Please design the small gear that takes a robot's elbow motor into its reducer. Distances run from the motor's flange along its shaft.

The shaft is 19 mm thick from 18 to 58 mm, with a 6 x 6 x 28 key and an M6 thread in the end. A seal for a 30 mm shaft sits in the casting at 21 to 28 mm. Beyond it the gear passes through a 36 mm hole and drives three gears spaced 120° apart: 64 teeth, module 1.25, faces from 102 to 116 mm, centres 50 mm from the axis.

Motor and gear must pull out together while the seal stays in place. Peak torque 23.3 N m, up to 4,800 rpm, both ways, in grease; 500 pieces a year.

Sixteen teeth of module 1.25 fit the 50 mm centres. Their tips measure 22.5 mm, so the gear draws back through the 30 mm seal without touching its lip. Three meshes at 120° cancel each other's side load, about 780 N a tooth at peak, so the gear can hang from the motor's shaft without a bearing of its own.

A ground 30 mm sleeve carries the seal and stops at 70 mm. From there a 16.5 mm neck, just under the tooth root, lets the hob run out; at peak torque it sees about 27 MPa. The teeth run from 100 to 118 mm, 2 mm past the mating faces each way. An M6 screw through the middle holds the gear on its key, with its head sunk in the front end. A groove in the bore ends the slotted keyway. The steel is 16MnCr5, case-hardened, with bore, sleeve and flanks ground.

CAD program (build123d, mm):

```python
"""U input gear."""

from math import acos, atan2, cos, degrees, hypot, pi, radians, sin, tan
from typing import NamedTuple
from build123d import *

PEDESTAL_H = 900
FLOOR = Rot(0, 0, 90)
BASE = FLOOR * Pos(0, 0, PEDESTAL_H)
LEAD_IN = 0.5
DRILLED_UNDER = 17  # smaller bores are drilled, unless they are ground
BACKLASH = 0.03  # off the thickness of each tooth, whose flanks are ground to ISO 1328 grade 5 after hardening
SPLINE = {12: (22, 10.5, 9.7), 30: (58, 28.5, 27.7)}  # by shaft: teeth, a hub's bore before it is broached, the neck where the hob runs out
SPLINE_MODULE = 0.5
FLARE = 3  # length of the cone between two steps
R_1_8, R_1_4, R_3_8 = 9.728, 13.157, 16.662  # ISO 7 taper pipe threads; ISO 228 has the same sizes
PITCH = {3: 0.5, 4: 0.7, 5: 0.8, 6: 1, 8: 1.25, 10: 1.5, 12: 1.75, 20: 2.5, R_1_8: 0.907, R_1_4: 1.337, R_3_8: 1.337}
TAP_DRILL = {3: 2.5, 4: 3.3, 5: 4.2, 6: 5, 8: 6.8, 10: 8.5, 12: 10.2, 20: 17.5, R_1_8: 8.8, R_1_4: 11.8, R_3_8: 15.25}
CLEARANCE = {3: 3.4, 4: 4.5, 5: 5.5, 6: 6.6, 8: 9, 10: 11, 12: 13.5, 20: 22}
COUNTERBORE = {4: 8, 5: 10, 6: 11, 8: 14.5, 10: 17.5, 12: 20, 20: 40}
CUT = Mode.SUBTRACT


def point(side, level, at=(0, 0)):
    a, b = at
    return Vector(*{"X": (level, a, b), "Y": (a, level, b), "Z": (a, b, level)}[side[-1]])


def sense(side):
    return -1 if side[0] == "-" else 1


def on(side, level=0, at=(0, 0), turn=0):
    """A place on that side, with its z pointing out."""
    return Plane(point(side, level, at), point(side, 0, (1, 0)), point(side, sense(side))).location * Rot(0, 0, turn)


def polar(radius, angle, at=(0, 0)):
    return at[0] + radius * cos(radians(angle)), at[1] + radius * sin(radians(angle))


def bolt_circle(pcd, count, first=0, at=(0, 0)):
    return [polar(pcd / 2, first + 360 * k / count, at) for k in range(count)]


def bolt_groups(first, rows, at=(0, 0)):
    """Three groups of screws, one on each post of a reducer's carrier. rows: (radius, angles)."""
    return [polar(radius, first + 120 * k + a, at) for k in range(3) for radius, angles in rows for a in angles]


def rect(a0, a1, b0, b1, r=0):
    return [(a0 + r, b0 + r, r), (a1 - r, b0 + r, r), (a1 - r, b1 - r, r), (a0 + r, b1 - r, r)]


def disc(d, at=(0, 0)):
    return [(*at, d / 2)]


def rounded(corners):
    """The outline through corners (a, b, radius of the rounding)."""
    arcs = []
    for before, (a, b, r), after in zip(corners[-1:] + corners, corners, corners[1:] + corners[:1]):
        into, out = atan2(b - before[1], a - before[0]), atan2(after[1] - b, after[0] - a)
        bend = (out - into + pi) % (2 * pi) - pi
        r = r if bend > 0 else -r
        arcs.append((*polar(r / cos(bend / 2), degrees(into + bend / 2) + 90, (a, b)), r))
    return arcs


def corners_of(outline, inset=0):
    """For each arc: start, middle, end, centre and radius."""
    arcs = [(a, b, r - inset) for a, b, r in outline]
    normals = [degrees(atan2(q[1] - p[1], q[0] - p[0]) - acos((p[2] - q[2]) / hypot(q[0] - p[0], q[1] - p[1]))) for p, q in zip(arcs, arcs[1:] + arcs[:1])]
    out = []
    for (a, b, r), into, away in zip(arcs, normals[-1:] + normals, normals):
        sweep = (away - into) % 360 if r > 0 else -((into - away) % 360)
        out.append((*(polar(r, into + sweep * f, (a, b)) for f in (0, 0.5, 1)), (a, b), r))
    return out


def wire(side, level, outline, inset=0):
    if len(outline) == 1:
        return Wire.make_circle(outline[0][2] - inset, Plane(on(side, level, outline[0][:2])))
    arcs, edges = corners_of(outline, inset), []
    for (start, middle, end, _, r), following in zip(arcs, arcs[1:] + arcs[:1]):
        if r:
            edges.append(Edge.make_three_point_arc(*(point(side, level, p) for p in (start, middle, end))))
        edges.append(Edge.make_line(point(side, level, end), point(side, level, following[0])))
    return Wire(edges)


def prism(side, outline, start, end):
    return Solid.extrude(Face(wire(side, start, outline)), point(side, end - start))


def revolved(side, profile, at=(0, 0)):
    """profile: corners (radius, level) or (radius, level, rounding) about the axis through at."""
    corners = [(*p, 0)[:3] for p in profile]
    area = sum(p[0] * q[1] - q[0] * p[1] for p, q in zip(corners, corners[1:] + corners[:1]))
    section = Face(wire("Y", 0, rounded(corners if area > 0 else corners[::-1])))
    return Solid.revolve(section, 360, Axis.Z).moved(on(side[-1], 0, at))


def pad(side, outline, start, end, edge=0, mode=Mode.ADD):
    """Extrudes an outline from start to end; edge rounds the rim at the end."""
    block = prism(side, outline, start, end)
    if edge:
        block = block.fillet(edge, [e for e in block.edges() if all(abs(p.dot(point(side, 1)) - end) < 1e-4 for p in (e @ 0, e @ 1))])
    add(block, mode=mode)


def boss(side, d, start, end, at=(0, 0), edge=0, mode=Mode.ADD):
    pad(side, disc(d, at), start, end, edge, mode)


class Holes(NamedTuple):
    """Drilled holes from the face at level. kind: through, blind, reamed, tapped (blind) or threaded (through)."""
    side: str
    level: float
    points: list
    d: float
    depth: float
    kind: str = "through"
    head: tuple = ()  # counterbore: diameter, depth
    above: float = 0  # metal that stands above the face
    sink: float = 0  # diameter of a 90 degree countersink
    tip: float = 140  # angle of the drill's point
    beyond: float = 1  # how much deeper than the reamer the drill goes

    @property
    def drill(self):
        return TAP_DRILL[self.d] if self.kind in ("tapped", "threaded") else self.d - 0.2 if self.kind == "reamed" else self.d

    @property
    def drilled(self):
        return self.depth + (3 * PITCH[self.d] if self.kind == "tapped" else self.beyond if self.kind == "reamed" else 0)

    def solids(self):
        r, top = self.d / 2, self.above + 0.5
        mouth = [(r, top)]
        if self.head:
            mouth = [(self.head[0] / 2, top), (self.head[0] / 2, -self.head[1]), (r, -self.head[1])]
        elif self.sink:
            mouth = [(self.sink / 2 + top, top), (r, r - self.sink / 2)]
        floor = [(r, -self.depth), (0, -self.depth)]
        if self.kind in ("blind", "tapped", "reamed"):
            step = [(self.drill / 2, -self.depth), (self.drill / 2, -self.drilled)] if self.drilled > self.depth else []
            floor = [(r, -self.depth), *step, (0, -self.drilled - self.drill / 2 / tan(radians(self.tip / 2)))]
        hole = revolved("Z", [(0, top), *mouth, *floor])
        return [hole.moved(on(self.side, self.level, p)) for p in self.points]

    def seats(self, lift=0):
        """Where the heads of the screws bear."""
        return [on(self.side, self.level, p) * Pos(0, 0, lift - (self.head[1] if self.head else 0)) for p in self.points]

    def threads(self):
        ends = (self.level, self.level - sense(self.side) * self.depth)
        return [{"male": False, "d": self.d, "pitch": PITCH[self.d], "from": tuple(point(self.side, ends[0], p)), "to": tuple(point(self.side, ends[1], p))} for p in self.points]


def clearance(side, level, points, screw, depth, sunk=0, above=0):
    return Holes(side, level, points, CLEARANCE[screw], depth, "through", (COUNTERBORE[screw], sunk) if sunk else (), above)


def tapped(side, level, points, screw, depth):
    return Holes(side, level, points, screw, depth, "tapped")


class Slot(NamedTuple):
    """A straight cut with round ends, from top down to floor."""
    side: str
    floor: float
    top: float
    start: tuple
    end: tuple
    width: float
    closed_fit: bool = False  # it is finished all round

    def solids(self):
        return [prism(self.side, [(*self.start, self.width / 2), (*self.end, self.width / 2)], self.floor, self.top)]


def machine(*cuts):
    """Takes the cuts off the piece that is being built."""
    for cut in cuts:
        add(cut.solids(), mode=CUT)


class Key(NamedTuple):
    """DIN 6885 A: width, height, length, and the depth of its seat in the shaft."""
    w: float
    h: float
    l: float
    depth: float

    def seat(self, shaft, middle):
        return Slot("+X", shaft / 2 - self.depth, shaft / 2 + 1, (0, middle - (self.l - self.w) / 2), (0, middle + (self.l - self.w) / 2), self.w)

    def place(self, shaft, middle):
        return on("+X", shaft / 2 - self.depth, (0, middle), 90)

    def reach(self, shaft):
        return shaft / 2 - self.depth + self.h + 0.3


class Teeth(NamedTuple):
    module: float
    count: int
    start: float = 0
    end: float = 0
    thinned: float = BACKLASH

    @property
    def tip(self):
        return self.module * (self.count + 2)


def flank(module, count, thinned=BACKLASH):
    """Radius and half angle of a 20 degree involute tooth: root, start of the involute, middle, tip."""
    pitch = module * count / 2
    base, root, tip = pitch * cos(radians(20)), pitch - 1.25 * module, pitch + module
    involute = lambda r: tan(acos(min(base / r, 1))) - acos(min(base / r, 1))
    thickness = module * pi / 2 - thinned
    half = lambda r: degrees(thickness / (2 * pitch) + involute(pitch) - involute(r))
    low = max(base, pitch - module)
    return [(root, half(low) + degrees(0.2 * module / root)), *((r, half(r)) for r in (low, (low + tip) / 2, tip + 0.05))]


def spline_bore(shaft):
    """Corners of the hole in a hub that fits the spline, flank on flank."""
    count, bore, _ = SPLINE[shaft]
    _, (r0, a0), middle, tip = flank(SPLINE_MODULE, count, BACKLASH / 2)
    foot = (bore / 2, a0 + (middle[1] - a0) * (bore / 2 - r0) / (middle[0] - r0))
    return [polar(r, 360 * k / count + way * a) for k in range(count) for way in (-1, 1) for r, a in (foot, middle, tip)[::-way]]


def tooth_gap(rising, falling, beyond):
    """The gap between two flanks, each given from root to tip."""
    flanks = [e for f in (rising, falling) for e in (Edge.make_line(f[0], f[1]), Edge.make_three_point_arc(*f[1:]))]
    return Wire([*flanks, Edge.make_line(rising[0], falling[0]), Edge.make_line(rising[-1], beyond), Edge.make_line(beyond, falling[-1])])


def hob(teeth):
    """Cuts spur teeth; the first stands on +x."""
    side, step = flank(teeth.module, teeth.count, teeth.thinned), 360 / teeth.count
    at = lambda r, angle: Vector(*polar(r, angle), teeth.start)
    gap = Face(tooth_gap([at(r, a) for r, a in side], [at(r, step - a) for r, a in side], at(teeth.tip / 2 + 1, step / 2)))
    gap = Solid.extrude(gap, Vector(0, 0, teeth.end - teeth.start))
    add([gap.moved(Rot(0, 0, step * k)) for k in range(teeth.count)], mode=CUT)


class Turned(NamedTuple):
    """A turned piece along z from start. outside and inside: steps (diameter, up to z). grooves: (diameter, from, to)."""
    start: float
    outside: list
    inside: list = ()
    grooves: list = ()
    ground: tuple = ()  # diameters that are ground after hardening
    teeth: list = ()
    keyway: tuple = ()  # key, bore, from, to
    cuts: list = ()
    relief: tuple = ()  # a groove in a blind bore, where the keyway's tool runs out: diameter, from, to
    splined: int = 0  # the shaft whose spline the bore fits
    narrow: tuple = ()  # z of shoulders that need their whole width, and so have no lead-in
    flared: tuple = ()  # z where a step begins with a cone: a pin's root, the lead-in of a shrink seat

    @property
    def end(self):
        return self.outside[-1][1]

    def contour(self, inside=False):
        """Corners (radius, z) along the outside or the bore, with a lead-in at each turned edge."""
        steps, out, corners = self.inside if inside else self.outside, -1 if inside else 1, []
        for k, (d, to) in enumerate(steps):
            begin = steps[k - 1][1] if k else self.start
            drilled = inside and d < DRILLED_UNDER and d not in self.ground
            before, after = (not drilled and (out * (d - steps[i][0]) > 1.5 if 0 <= i < len(steps) else True) for i in (k - 1, k + 1))
            root = [(min(d / 2 + FLARE, steps[k - 1][0] / 2), begin), (d / 2, begin + FLARE)] if begin in self.flared and not inside else [(d / 2, begin)]
            corners += [(d / 2 - out * LEAD_IN, begin), (d / 2, begin + LEAD_IN)] if before and begin not in self.narrow else root
            corners += [(d / 2, to - LEAD_IN), (d / 2 - out * LEAD_IN, to)] if after and to not in self.narrow else [(d / 2, to)]
        return corners


def turn(piece):
    """Builds a turned piece: blank, grooves, teeth, keyway, holes."""
    bore = piece.contour(inside=True) or [(0, piece.start), (0, piece.end)]
    revolve(Face(Wire.make_polygon([(r, 0, z) for r, z in piece.contour() + bore[::-1]])), Axis.Z)
    widest = max(d for d, _ in piece.outside)
    for d, start, end in piece.grooves:
        add(revolved("Z", [(d / 2, start), (widest, start), (widest, end), (d / 2, end)]), mode=CUT)
    for teeth in piece.teeth:
        hob(teeth)
    if piece.keyway:
        key, d, start, end = piece.keyway
        pad("Z", rect(0, key.reach(d), -key.w / 2, key.w / 2), start, end, mode=CUT)
    if piece.relief:
        boss("Z", *piece.relief, mode=CUT)
    if piece.splined:
        pad("Z", [(*p, 0) for p in spline_bore(piece.splined)], piece.start, piece.end, mode=CUT)
    machine(*piece.cuts)


class Frame(NamedTuple):
    """A servo motor's frame. The flange's face is z = 0 and the shaft points to +z."""
    square: float
    flange: float
    pilot: float
    pilot_h: float
    pcd: float
    screw: int
    shaft: float
    shoulder: float
    shaft_end: float
    key: Key
    end_screw: int
    cap: float  # diameter of the encoder's cap
    cap_h: float
    socket: float  # thread of the power socket
    eye: int = 0  # thread of the boss for an eyebolt


SMALL = Frame(130, 12, 110, 6, 145, 8, 19, 18, 58, Key(6, 6, 28, 3.5), 6, 80, 30, 22)


class Reducer(NamedTuple):
    """A cycloidal reducer with its main bearing. The case's mounting face is z = 0 and the output points to +z."""
    case: list  # outside of the case (radius, z)
    race: list  # where case and output meet (radius, z)
    output: list  # the rest of the output's section
    case_holes: Holes
    output_holes: Holes
    ratio: int  # turns of the input or the cranks for one of the output
    spur: Teeth = None
    pinion: int = 0  # teeth of the gear that drives the cranks
    posts: float = 0  # direction of the first post of the carrier
    crank_d: float = 0
    dowel: Holes = None  # in the output's face
    drain: Holes = None  # in the case's skirt

    @property
    def face(self):
        return max(z for _, z in self.output)

    def cranks(self):
        return bolt_circle(self.spur.module * (self.spur.count + self.pinion), 3, self.posts + 60)


U_POSTS = 270
U_BOLTS = [(80, (-22.5, -7.5, 7.5, 22.5)), (58, (0,))]
U_REDUCER = Reducer([(95, -32), (95, -14), (99.98, -14), (99.98, 0), (125, 0), (125, 16), (103, 16), (103, 32)],
                    [(94.98, 32), (94.98, 22), (85, 22), (85, 13), (69.6, 13), (69.6, -9), (85, -9), (85, -22), (89, -22), (89, -32)], [(18, -32), (18, 54), (94.98, 54)],
                    clearance("+Z", 16, bolt_circle(228, 12, 15), 10, 17), tapped("+Z", 54, bolt_groups(U_POSTS, U_BOLTS), 10, 18),
                    40, Teeth(1.25, 64, 31, 45), 16, U_POSTS, 28)
BASE_PARTING = 10
BOX_BACK = -381
BOX_TOP = 218
BOX_MIDDLE = (BASE_PARTING + BOX_TOP) / 2
GASKET_FITTED = 2
PANEL = BASE * on("-X", BOX_BACK - GASKET_FITTED, (0, BOX_MIDDLE), 180)
U_PINION = Teeth(U_REDUCER.spur.module, U_REDUCER.pinion, 100, 118)
U_SCREW_Z = 111
U_INPUT = Turned(SMALL.shoulder, [(30, 70), (U_PINION.tip, U_PINION.end)], [(SMALL.shaft, 62), (6.6, U_SCREW_Z), (11, U_PINION.end)],
                 [(16.5, 70, U_PINION.start)], (30, SMALL.shaft), [U_PINION], (SMALL.key, SMALL.shaft, SMALL.shoulder, 59), relief=(25, 57, 61))
INSIDE = PANEL * Rot(0, 180, 0)
inside = lambda at: INSIDE * Pos(-at[0], at[1])

with BuildPart() as gear:
    turn(U_INPUT)

result = gear.part
```
